A plastic cover cap on each side of a prosthetic knee has to be clamped, and the axis closed, by one small bright fitting that a technician can undo with a hand key. Its datum is the cap's flat outer face, 20 mm across, with an 8.2 mm hole through a 1.5 mm web. Behind the web lies a metal boss with an M3 × 0.5 thread, from 1.5 to 5 mm deep. On one side an angle sensor begins right at 5 mm and must not be touched. There is no load but the clamping; sweat and rain reach it. 400 a year.

The sensor sets the stud's length: it ends 4.5 mm below the seating face, 0.5 mm short of the sensor, and still has about 3 mm in the thread. The disc is 18 mm across and 1.5 mm thick, inside the 20 mm flat, with a bevelled rim.

Under it an 8 mm shoulder, 0.6 mm deep, centres the fitting in the plastic hole. The shoulder stays 0.9 mm clear of the metal boss, so tightening always clamps the plastic. A relief 2.3 mm across lets the thread run out behind the shoulder.

A 1.5 mm hexagon socket, 1.1 mm deep, is enough for an M3 stud that only holds a cover. Stainless 303 turns cleanly from bar, but the sulphides that make it do so let sweat pit it, even once passivated. The fitting is therefore to be turned from 316L, which cuts more slowly but stays bright in sweat and rain.

The model, in CadQuery:

```python
"""Axis cap."""

import math
import cadquery as cq

AXIS_CAP_D = 18
CAP_THREAD = 3

CAP_STUD, CAP_RELIEF = -4.5, (2.3, -1.5, -0.6)
AXIS_CAP = [
    (0, CAP_STUD),
    (CAP_THREAD / 2 - 0.3, CAP_STUD),
    (CAP_THREAD / 2, CAP_STUD + 0.3),
    (CAP_THREAD / 2, CAP_RELIEF[1]),
    (CAP_RELIEF[0] / 2, CAP_RELIEF[1]),
    (CAP_RELIEF[0] / 2, CAP_RELIEF[2]),
    (4, CAP_RELIEF[2]),
    (4, 0),
    (AXIS_CAP_D / 2, 0),
    (AXIS_CAP_D / 2, 1),
    (AXIS_CAP_D / 2 - 0.5, 1.5),
    (0, 1.5),
]
KEY_SOCKET = (1.5, 1.5, 1.1)  # across flats, top, depth


def cut_key_socket(body, flats, top, deep):
    r, floor = flats / 2, top - deep - 0.3
    tip = floor - r / math.tan(math.radians(59))
    drilled = (
        cq.Workplane("XZ")
        .polyline([(0, top), (r, top), (r, floor), (0, tip)])
        .close()
        .revolve(360, (0, 0), (0, 1))
    )
    hexagon = (
        cq.Workplane("XY")
        .workplane(offset=top)
        .polygon(6, 2 * flats / math.sqrt(3))
        .extrude(-deep)
    )
    return body.cut(drilled).cut(hexagon)


piece = cq.Workplane("XZ").polyline(AXIS_CAP).close().revolve(360, (0, 0), (0, 1))
piece = cut_key_socket(piece, *KEY_SOCKET)  # for a 1.5 mm key

result = piece
```
